A robot's sliding door hangs from a flat steel arm, which turns about a fixed vertical pivot. The part wanted joins arm and pivot. Need: 3,000 a year.

Datum is the arm's underside, on the pivot's axis.
- The arm is 3 mm thick. It has a 30.3 mm centre hole and three 4.5 mm holes on a 42 mm circle, reached from above.
- The pivot comes down through the arm with a 15 mm neck. Below the datum it has a 12 mm journal for two sealed ball bearings, 12 × 24 × 6, with a 6 mm spacer between their inner rings. A screw and washer from below clamp the inner rings.
- The bay's roof is about 27 mm below the datum, and that screw and washer need 4 mm of it.
- Arm and door weigh 0.8 kg, centred about 80 mm off the axis.
- Slow turning through 84°, indoors, for years without service.

The bearing stack is 6 + 6 + 6 = 18 mm, so the hub is 18 mm long and fits over the roof with room for the clamp screw. The door's weight tips it with 0.8 × 9.81 × 0.08 = 0.63 N m. Over the 12 mm between the bearings' middles that is 52 N each, which is light for them.

I turn it from 6061 aluminium, 52 mm in diameter. One bore of 24 M7, cut in a single pass, seats both outer rings in line. A lip with a 21 mm bore at the top rests on the upper bearing's outer ring and carries the door; the pivot's neck passes through it freely.

The lip's outside is a 30 mm spigot, 2.5 mm high, that centres the arm in its hole without standing above it. Three M4 threads, tapped through on the 42 mm circle, take the arm's screws. They keep 7 mm of metal to the bore, so tightening them doesn't pinch the bearings.

CAD program (build123d, mm):

```python
"""Door hub. Hangs under the arm. Its lip rests on the upper bearing; the spacer places the lower one."""

import math
from build123d import *

SPOKE_ANGLE = 110
PIVOT_BEARING = (12, 24, 6)
HUB_D = 52
HUB_PILOT = 30
HUB_SCREW_R = 21
ON = (Align.CENTER, Align.CENTER, Align.MIN)
UNDER = (Align.CENTER, Align.CENTER, Align.MAX)


def sin(degrees):
    return math.sin(math.radians(degrees))


def cos(degrees):
    return math.cos(math.radians(degrees))


def polar(r, degrees):
    return r * cos(degrees), r * sin(degrees)


HUB_SCREWS = [polar(HUB_SCREW_R, SPOKE_ANGLE + a) for a in (0, 120, 240)]
HUB_L, HUB_SEAT, HUB_LIP, HUB_LIP_BORE = 3 * PIVOT_BEARING[2], PIVOT_BEARING[1] - 0.01, 2.5, 21

with BuildPart() as hub:
    Cylinder(HUB_D / 2, HUB_L, align=UNDER)
    Cylinder(HUB_PILOT / 2, HUB_LIP, align=ON)
    Cylinder(HUB_SEAT / 2, HUB_L, align=UNDER, mode=Mode.SUBTRACT)  # M7 seat of two 6901 bearings
    rims = hub.edges().filter_by(GeomType.CIRCLE).group_by(Axis.Z)
    chamfer(rims[0] + rims[-1], 0.5)
    Hole(HUB_LIP_BORE / 2)
    with Locations(*HUB_SCREWS):
        Hole(2)

result = hub.part
```
